Where the 4.5 mm braided lead of a window robot leaves the shell, a sleeve must close the slot round it and keep the braid off the hard edge, in damp and sunlight, on 50,000 robots a year. The slot is 11.6 x 6.6 mm with round ends; from its middle on the underside of the 2.5 mm thick top, the outer face turns 2.6 mm outward, at a corner rounded to 6 mm, from flat to a fall of 35 degrees, while the lead's axis passes 2.2 mm outward and 2.1 mm up, rising outward at 35 degrees. The lead arrives finished, with a plug too large for the slot's filling to slip over, and its rope is tied to a bar 24.5 mm below the top's underside, so this part needn't hold the lead. In a fall, though, the rope pulls with 400 N and turns by 55 degrees or more over the slot's outer end.

EPDM stands weather and is soft enough to fold round a lead, so I press the sleeve in a shut mould.

Its body is 11.7 x 6.7 mm, a tenth over the slot each way, so it stays put by its own squeeze. The top follows the shell's flat and its slope, and ends flush, but for a groove 1.9 mm deep that the rounding of the shell's edge leaves at the outer end. A flange 1.4 mm thick lies under the top on the inward side and stops the sleeve from being drawn out with the lead. Outward there is no room for one, since the shell slopes down there.

The bore is 4.5 mm, the lead's own size, and leans at 35 degrees, so the lead isn't bent at the mouth. About 1.1 mm of rubber is left on each side of it.

A slit 0.3 mm wide runs from the outer end into the bore, under the lead. The sleeve opens there, goes round the finished lead and is then pushed into the slot, which holds the slit shut.

The sleeve alone doesn't keep the rope off the hard edge in a fall: the rope presses with 2 x 400 x sin 27.5° = 370 N on some 4.5 x 4.3 mm of slit rubber, which is 19 MPa, and EPDM tears at roughly 10. That would leave the rope on a sharp edge, so I ask the shell's designer to round the outside edge of the slot to 1 mm at the outer end. The slope makes that a 55 degree edge, so the rounding takes the top 1 / tan 27.5° = 1.9 mm of an end wall 2.8 mm high. With a level underside the sleeve would meet only the top 1.7 mm of that wall, so its outer 3 mm reach 1.5 mm deeper, to close the slot on what is left. A drop must show that the rope stays whole on the rounded edge; after any fall the sleeve is changed.

The model, in build123d:

```python
"""Cord sleeve. The origin is the robot's middle, on the glass, and Z stands out of the glass.
The slot's middle on the underside of the top is at (-110.4, 0, 60.5); outward is -X."""

import math
from build123d import *

AXIS_X = 68  # each wheel axis, from the middle
LOBE_R = 59.5  # the body's round ends
WAIST = 50  # half the width at the middle
FLANK_R = (AXIS_X**2 + WAIST**2 - LOBE_R**2) / (2 * (LOBE_R - WAIST))  # hollow arc that touches both ends
DRAFT = 1
WALL = 2.5
SEAM_Z = 28
KNEE_Z = 40.3
SHOULDER_Z = 58
TOP_Z = 63
CEILING_Z = TOP_Z - WALL
SHELL_ROWS = [(1, SEAM_Z, 0), (1.2, KNEE_Z, 4), (7.3, SHOULDER_Z, 2.5), (14.5, TOP_Z, 6)]
ROOM_ROWS = [(1.3, SEAM_Z - 1, 0), (1.4, SEAM_Z + 2.3, 0), (3.3, SEAM_Z + 2.3, 0), (3.5, 40.8, 0), (8.9, 56.5, 2), (15.2, CEILING_Z, 4)]
CORD_D, CORD_AT, CORD_SLOPE = 4.5, (-112.6, 0, 62.6), 35
SLEEVE_X, SLEEVE_L, SLEEVE_W, SLEEVE_FLANGE, SLEEVE_SLIT = -110.4, 11.6, 6.6, 1.4, 0.3
TOE_L, TOE_DEEP = 3, 1.5  # the outer end reaches deeper, to meet the slot's end wall below the shell's rounded edge


def slope(height, angle=DRAFT):
    return abs(height) * math.tan(math.radians(angle))


CORD_PLACE = Location(CORD_AT, (0, CORD_SLOPE - 90, 0))  # Z points out along the cord


def peg(d, z0, z1, draft=DRAFT, mode=Mode.ADD):
    """A round boss or hole, d across at z0, that narrows toward z1."""
    ends = (d / 2, d / 2 - slope(z1 - z0, draft))[:: 1 if z1 > z0 else -1]
    with Locations((0, 0, (z0 + z1) / 2)):
        return Cone(*ends, abs(z1 - z0), mode=mode) if draft else Cylinder(d / 2, abs(z1 - z0), mode=mode)


def bore(d, z0, z1, draft=0, lead=0):
    """A hole from its mouth at z0, with a lead-in chamfer."""
    peg(d, z0, z1, draft, Mode.SUBTRACT)
    if lead:
        peg(d + 2 * lead, z0, z0 + math.copysign(1.2 * lead, z1 - z0), 45, Mode.SUBTRACT)


def rib(length, width, z0, z1, draft=DRAFT, mode=Mode.ADD):
    """A drafted block, length x width at z0."""
    with BuildPart(mode=Mode.PRIVATE) as block:
        with BuildSketch(Plane.XY.offset(z0)):
            Rectangle(length, width)
        with BuildSketch(Plane.XY.offset(z1)):
            Rectangle(length - 2 * slope(z1 - z0, draft), width - 2 * slope(z1 - z0, draft))
        loft(ruled=True)
    add(block.part, mode=mode)


def oval(length, width, z0, z1, draft=DRAFT, mode=Mode.ADD):
    """A drafted block with round ends, length x width at z0."""
    with BuildPart(mode=Mode.PRIVATE) as block:
        with BuildSketch(Plane((0, 0, z0), (1, 0, 0), (0, 0, z1 - z0))):
            SlotOverall(length, width)
        extrude(amount=abs(z1 - z0), taper=draft)
    add(block.part, mode=mode)


def section(points, plane=Plane.XZ):
    """A profile in that plane; a third number rounds that corner."""
    with BuildSketch(plane) as profile:
        Polygon(*[p[:2] for p in points], align=None)
        for x, z, *radius in points:
            if any(radius):
                fillet(profile.vertices().sort_by_distance((x, z, 0))[0], radius[0])
    return profile.sketch


def turned(points, arc=360, start=0):
    """That profile revolved about Z."""
    with BuildPart() as solid:
        revolve(section(points).rotate(Axis.Z, start).faces(), Axis.Z, arc)
    return solid.part


def lobe(rows, side):
    """One round end of the body, as far as the flanks."""
    reach = math.degrees(math.atan2(WAIST + FLANK_R, AXIS_X))
    with BuildPart() as end:
        with Locations((side * AXIS_X, 0)):
            add(turned([(0, rows[0][1]), *[(LOBE_R - o, z, r) for o, z, r in rows], (0, rows[-1][1])], 360 - 2 * reach, reach + 90 + side * 90))
    return end.part


foot = CEILING_Z - SLEEVE_FLANGE
with BuildPart() as flange:  # under the ceiling
    with Locations((SLEEVE_X + 3, 0)):
        oval(SLEEVE_L - 2, SLEEVE_W + 2.4, foot, CEILING_Z, 0)
    add(lobe(ROOM_ROWS, -1), mode=Mode.INTERSECT)
with BuildPart() as sleeve:
    with Locations((SLEEVE_X, 0)):
        oval(SLEEVE_L + 0.1, SLEEVE_W + 0.1, foot - TOE_DEEP, TOP_Z, 0)
    with Locations((SLEEVE_X + TOE_L, 0)):  # only the toe goes so deep; the rope turns down behind it
        rib(SLEEVE_L, SLEEVE_W + 1, foot - TOE_DEEP - 1, foot, 0, Mode.SUBTRACT)
    add(lobe(SHELL_ROWS, -1), mode=Mode.INTERSECT)
    add(flange.part)
    with Locations(CORD_PLACE):
        bore(CORD_D, SLEEVE_L, -SLEEVE_L - 2)
    with Locations((SLEEVE_X - SLEEVE_L / 2, 0)):  # slit under the cord, so that it folds round the finished lead
        rib(SLEEVE_L, SLEEVE_SLIT, foot - TOE_DEEP - 1, CORD_AT[2], 0, Mode.SUBTRACT)

result = sleeve.part
```
